- Joins an applicator's head to a horizontal beam and lets the head be set in two directions.
- Datum: the beam's side face, its top edge, and the front one of two M5 threads in that face. The threads are 42 mm apart, 34 mm below the top. The beam is 12 mm thick and 44 mm high.
- The head's guide plate has its face 10.5 mm from the beam's side face. Its M5 threads lie 0.5 mm back and 4.5 mm up, and 25 mm back and 49.5 mm down.
- Two 4 mm dowels project 2.5 mm from that plate, 11.5 mm back, at 20 mm below and 6 mm above the beam's top.
- Settings: 10 mm forward and 2 mm back along the beam; 2 mm up and down.
- A vertical M5 screw on the head, 4 mm from the beam's side face and 19 mm back, must find a seat. Free height above the beam is 11.5 mm.
- Steady load: 90 N upward, 49 mm out from the beam's face. Yearly need: 400.

Two settings at right angles need two sets of slots in one piece, and every screw must stay within reach once the head is on. I mill the saddle from aluminium 6061-T6.

A 5 mm skirt lies on the beam's side. Its two slots are 5.5 mm wide and give 12 mm of travel, offset for 10 mm forward and 2 mm back. A lip hooks over the beam's top and carries the head's weight, while the friction of the bolts holds it down against the press.

Toward the guide plate, two ears 4 mm thick have upright slots with 4 mm of travel. One ear lies above the beam and one below it, so the key passes over and under the beam.

A groove 4.1 mm wide and 3 mm deep guides the two dowels. The head can then rise and fall without tilting while its screws are loose. The top face, 11 mm above the beam, is the seat for the height screw.

The model, in CadQuery:

```python
"""Saddle.

x runs from the beam toward the guide plate, y back and z up. The brief's datum lies at (8, -81, 193) in the sizes below,
and at (6, 11, 25) in the finished solid.
"""

import cadquery as cq

CLEARANCE = {5: 5.5}
DOWEL_D = 4


class Block:
    """The room that a piece or a feature takes, from the program's origin."""

    def __init__(self, x0, x1, y0, y1, z0, z1):
        self.x0, self.x1 = x0, x1
        self.y0, self.y1 = y0, y1
        self.z0, self.z1 = z0, z1

    @property
    def corner(self):
        return cq.Vector(self.x0, self.y0, self.z0)

    @property
    def size(self):
        return cq.Vector(self.x1, self.y1, self.z1) - self.corner


GUIDE = Block(-6, 52, -4, 0, 138, 196)
GUIDE_LIP = Block(GUIDE.x0, GUIDE.x1, -14, GUIDE.y0, GUIDE.z0, 149)
BEAM = Block(-4, 8, -99, GUIDE.y0, GUIDE_LIP.z1, 193)
HEIGHT_PLAY = 2
CROSS_SETTING = (-10, 2)  # forward and back along the beam
MAST = Block(18.5, 35.5, -86, -44.5, 137, 232)  # guide plate
SADDLE = Block(2, MAST.x0, -92, -49, 168, 204)
SKIRT = Block(BEAM.x1, 13, SADDLE.y0, -23, 152, SADDLE.z0)  # slotted for the beam's two bolts
LEG = Block(BEAM.x1, SADDLE.x1, -63, SADDLE.y1, 136, SADDLE.z0)  # to the lower clamp screw
SADDLE_ROOF_Y, SADDLE_EAR_X, SADDLE_EAR_Z = -72, 14.5, 189
SADDLE_SLOPE = (-86, 184)  # the slanted front meets the top 1 mm ahead of this y, and the front at this z
SADDLE_BEVEL = 5
DOWEL_Y = -69.5
DOWEL_GROOVE = Block(
    SADDLE.x1 - 3, SADDLE.x1, DOWEL_Y - DOWEL_D / 2 - 0.05, DOWEL_Y + DOWEL_D / 2 + 0.05, SADDLE.z0, SADDLE.z1
)
SADDLE_FIX = [(y, 159) for y in (-81, -39)]  # a spanner reaches them from below
CLAMP_FIX = [(-80.5, 197.5), ((LEG.y0 + LEG.y1) / 2, 143.5)]


def block(room):
    return cq.Workplane("XY", origin=room.corner.toTuple()).box(*room.size.toTuple(), centered=False)


def outline(corners):
    """A sketch through corners (u, v) or (u, v, radius)."""
    points = [corner[:2] for corner in corners]
    sketch = cq.Sketch().polygon(points + points[:1])
    for u, v, radius in (corner for corner in corners if len(corner) == 3):
        sketch = sketch.reset().vertices(cq.selectors.NearestToPointSelector((u, v, 0))).fillet(radius)
    return sketch.reset()


def rectangle(u0, u1, v0, v1, radius):
    return [(u0, v0, radius), (u1, v0, radius), (u1, v1, radius), (u0, v1, radius)]


def prism(start, end, corners):
    """Extrudes an outline in y and z from start to end along x."""
    return cq.Workplane("YZ", origin=(start, 0, 0)).placeSketch(outline(corners)).extrude(end - start)


def slots(start, end, spots, long, wide, angle=0):
    return cq.Workplane("YZ", origin=(start, 0, 0)).pushPoints(spots).slot2D(long + wide, wide, angle).extrude(end - start)


slope_y, slope_z = SADDLE_SLOPE
forward, back = CROSS_SETTING

saddle = prism(BEAM.x1, SADDLE.x1, [
    (SADDLE.y0, SADDLE.z0), (LEG.y0, LEG.z1, 3.2), (LEG.y0, LEG.z0, 4), (LEG.y1, LEG.z0, 4), (SADDLE.y1, SADDLE.z1),
    (slope_y - 1, SADDLE.z1, 3), (SADDLE.y0, slope_z, 3),
])
skirt = prism(SKIRT.x0, SKIRT.x1, [
    (SKIRT.y0, SKIRT.z0, 3), (SKIRT.y1, SKIRT.z0, 3), (SKIRT.y1, SKIRT.z1, 3), (SADDLE.y1, SKIRT.z1, 5.5),
    (SADDLE.y1, slope_z), (SKIRT.y0, SKIRT.z1),
])
roof = (
    cq.Workplane("XZ", origin=(0, SADDLE_ROOF_Y, 0))
    .polyline([
        (SADDLE.x0, BEAM.z1), (BEAM.x1, BEAM.z1), (BEAM.x1, SADDLE.z1), (SADDLE.x0 + SADDLE_BEVEL, SADDLE.z1),
        (SADDLE.x0, SADDLE.z1 - SADDLE_BEVEL),
    ])
    .close()
    .extrude(SADDLE_ROOF_Y - SADDLE.y1)
)
saddle = saddle.union(skirt).union(roof)

# the two ears for the clamp screws
saddle = saddle.cut(prism(BEAM.x1, SADDLE_EAR_X, rectangle(SADDLE.y0 - 5, SADDLE_ROOF_Y, SADDLE_EAR_Z, SADDLE.z1 + 5, 3.5)))
saddle = saddle.cut(block(Block(LEG.x0, SADDLE_EAR_X, LEG.y0, LEG.y1, LEG.z0, SKIRT.z0)))

# sets the height
saddle = saddle.cut(slots(SADDLE_EAR_X, SADDLE.x1, CLAMP_FIX, 2 * HEIGHT_PLAY, CLEARANCE[5], 90))

# sets the head along the beam
beam_spots = [(y - (forward + back) / 2, z) for y, z in SADDLE_FIX]
saddle = saddle.cut(slots(SKIRT.x0, SKIRT.x1, beam_spots, back - forward, CLEARANCE[5]))

saddle = saddle.cut(block(DOWEL_GROOVE))

# the corner of its room as origin
result = saddle.translate(SADDLE.corner * -1)
```
